Grease is pumped in through the cover on the end of a robot's elbow, and it must go through the bearings, not out under the cover. Please design the seal for that joint.

Everything is measured from the elbow's axis. The casting's face is milled flat. The bearing bore in it is 170 mm, opening to 172 mm at the face with its lead-in. The cover is a 3 mm steel disc of 212 mm, held by six M6 screws on a 192 mm circle, the first at 0° and the rest every 60°. Used grease leaves past a lip seal at the far end, so pressure stays low. Outside there is splashed water. The cover may come off for bearing work. One per robot, 200 a year.

Both faces are flat and the pressure is low, so a flat ring of NBR is enough. It resists grease, and the laser cuts it from sheet without a die.

The outside matches the cover at 212 mm. For the opening I take 174 mm, which stands back 1 mm all round from the bore's lead-in, so no rubber hangs into the grease's way. That leaves 5.7 mm of rubber between the opening and the 6.6 mm screw holes, and 6.7 mm outside them. The screws therefore lie outside the inner sealing land, and grease can't creep along their threads.

The cover is only 3 mm thick, so the rubber has to follow it a little between the screws. A thickness of 1.5 mm, squeezed by a fifth to 1.2, gives it 0.3 mm to do so.

The model, in OpenSCAD:

```openscad
// Elbow gasket.

$fn = 256;

CLEAR_M6 = 6.6;
GASKET_T = 1.5;
ELBOW_BEARING_OD = 170;
ELBOW_COVER_D = 212;

size = [ELBOW_COVER_D, GASKET_T];
screw_pcd = ELBOW_COVER_D - 20;
screw_count = 6;
opening = ELBOW_BEARING_OD + 4;

// The points of a bolt circle.
module bolt_circle(pcd, count, start = 0) {
    for (k = [0 : count - 1])
        rotate(start + 360 * k / count)
            translate([pcd / 2, 0])
                children();
}

linear_extrude(height = size[1])
    difference() {
        circle(d = size[0]);
        bolt_circle(screw_pcd, screw_count)
            circle(d = CLEAR_M6, $fn = 96);
        circle(d = opening);
    }
```
